- Passes a holding brake's torque from the friction disc to the motor shaft, while the disc slides freely along it.
- Datum: a shoulder on the shaft, z = 0. A circlip sits at z = 12.
- Shaft 16.98 mm with a key 5 x 5 x 10, standing 2 mm proud, centred at z = 6.
- Disc: resin-bonded lining, 4.5 thick, from z = 8.6 to 13.1, its middle recessed 0.5 on each side. Its bore is cut to suit the hub. It moves by about 0.1 mm on each release.
- A fixed plate with a 38 mm bore surrounds the hub from z = 5.8 to 8.6.
- Torque 5.6 N m, both ways, with little free play.
- In assembly the disc arrives from the circlip's end, unseen, and is turned by hand until it drops on.
- Needed: 10,000 a year.

Splines and a keyway in one short piece would be slow to cut. Pressed from steel powder, they come out of the die to size; afterwards the teeth are chamfered at one end and the bore is ground to 17 mm.

The disc is the weak partner, so the load is spread over 18 teeth between 26.5 and 30 mm. At a mean radius of 14.1 mm, 5.6 N m is 397 N, or 22 N a tooth. About 0.9 mm of each tooth engages at full height, and a further 1.7 mm along the chamfer's slope. Together they bear on about 2.9 mm2, which gives roughly 7.5 MPa if all teeth share, still low for the lining.

The straight, sloping flanks suit pressing. The hub is 12 mm long and fills the space between shoulder and circlip, so it can shift by no more than the circlip's 0.1 mm of play. Over the keyway about 2 mm of wall remains.

A chamfer on the teeth at the circlip's end lets the disc find its way on by feel. The disc's teeth reach in to 26.7 mm, so the chamfer is 2 mm, which brings the end down to 26 mm: the disc slips over it and is centred while it is turned. A chamfer of 0.8 mm would leave the end 28.4 mm across, and nothing would centre the disc.

The model, in CadQuery:

```python
"""Brake hub."""

import math
import cadquery as cq

HUB_BORE = 17
HUB_KEY_W = 5
HUB_KEYWAY = 2.3
HUB_KEY_PLAY = 0.02
SPLINES = 18
SPLINE_ROOT = 26.5
SPLINE_TIP = 30
HUB_L = 12
HUB_LEAD_IN = 2  # deeper than the teeth, so that the end fits inside the disc's


def polar(r, degrees):
    return r * math.cos(math.radians(degrees)), r * math.sin(math.radians(degrees))


def spline_outline(play=0):
    """Straight-flanked splines; each flank leans 27 degrees from its tooth's middle line."""
    root, tip, step = SPLINE_ROOT / 2 + 2 * play, SPLINE_TIP / 2 + 2 * play, 360 / SPLINES
    return [polar(r, step * (i + part)) for i in range(SPLINES) for r, part in ((root, -0.36), (tip, -0.14), (tip, 0.14), (root, 0.36))]


def hub_lead_in():
    """The teeth's chamfer, at the circlip's end."""
    return [(SPLINE_TIP / 2 - HUB_LEAD_IN, HUB_L), (SPLINE_TIP / 2 + 0.3, HUB_L - HUB_LEAD_IN - 0.3)]


keyway = cq.Workplane("XY").box(
    HUB_BORE / 2 + HUB_KEYWAY, HUB_KEY_W + HUB_KEY_PLAY, HUB_L, centered=(False, True, False)
)
lead_in = (
    cq.Workplane("XZ")
    .polyline([*hub_lead_in(), (SPLINE_TIP, HUB_L)])
    .close()
    .revolve(360, (0, 0, 0), (0, 1, 0))
)

hub = (
    cq.Workplane("XY")
    .polyline(spline_outline())
    .close()
    .circle(HUB_BORE / 2)
    .extrude(HUB_L)
    .cut(keyway)
    .cut(lead_in)
)

result = hub
```
